A glass lens sits in the mouth of a tube and needs something to keep it against its shoulder. Measured from the tube's mouth inward, the lens's front edge lies at 2.8 mm. The tube has an M17 × 0.5 internal thread from the mouth to 3 mm. The lens is 15 mm in diameter; its front face bulges 0.9 mm toward the mouth inside a 13.4 mm circle and is flat outside it. Light fills a 13.7 mm circle, which must stay free, and bright surfaces near it would spoil the picture.

The lens weighs 3 g and the tube sees 5 g of acceleration, so the holding force is small. The lens must come out again for cleaning, and nothing may stand out of the mouth. 1,500 a year.

The force is tiny: 3 g of glass at 5 g of acceleration is 0.15 N. What matters is an even touch on the lens and a free view. A threaded ring gives both and unscrews again. I turn it from 6061 bar, face the lens's side square in the same chucking as the thread, and anodise it black.

The bore is 14 mm, just outside the 13.7 mm beam. The ring then bears on the flat outer 0.5 mm of the lens and never touches the bulge, which sits free inside the bore.

At 2.5 mm thick it carries five turns of the M17 × 0.5 thread and ends 0.3 mm inside the mouth. A slot 1.5 mm wide and 0.5 mm deep, milled across the outer face, takes a flat key, so the fitter can turn the ring without touching the glass.

The model, in CadQuery:

```python
"""Front ring. A threaded ring that presses the lens on its shoulder, slotted for a key.

z = 0 is the face on the lens, 2.8 mm inside the tube's mouth; z runs outward, toward the mouth.
"""

import cadquery as cq

FRONT_CLEAR = 14
FRONT_THREAD = 17
RETAINER_T = 2.5
KEY_W = 1.5
KEY_DEPTH = 0.5

result = (
    cq.Workplane("XY")
    .circle(FRONT_THREAD / 2)
    .circle(FRONT_CLEAR / 2)
    .extrude(RETAINER_T)
    .cut(
        cq.Workplane("XY", origin=(0, 0, RETAINER_T))
        .rect(FRONT_THREAD, KEY_W)
        .extrude(-KEY_DEPTH)
    )
)
```
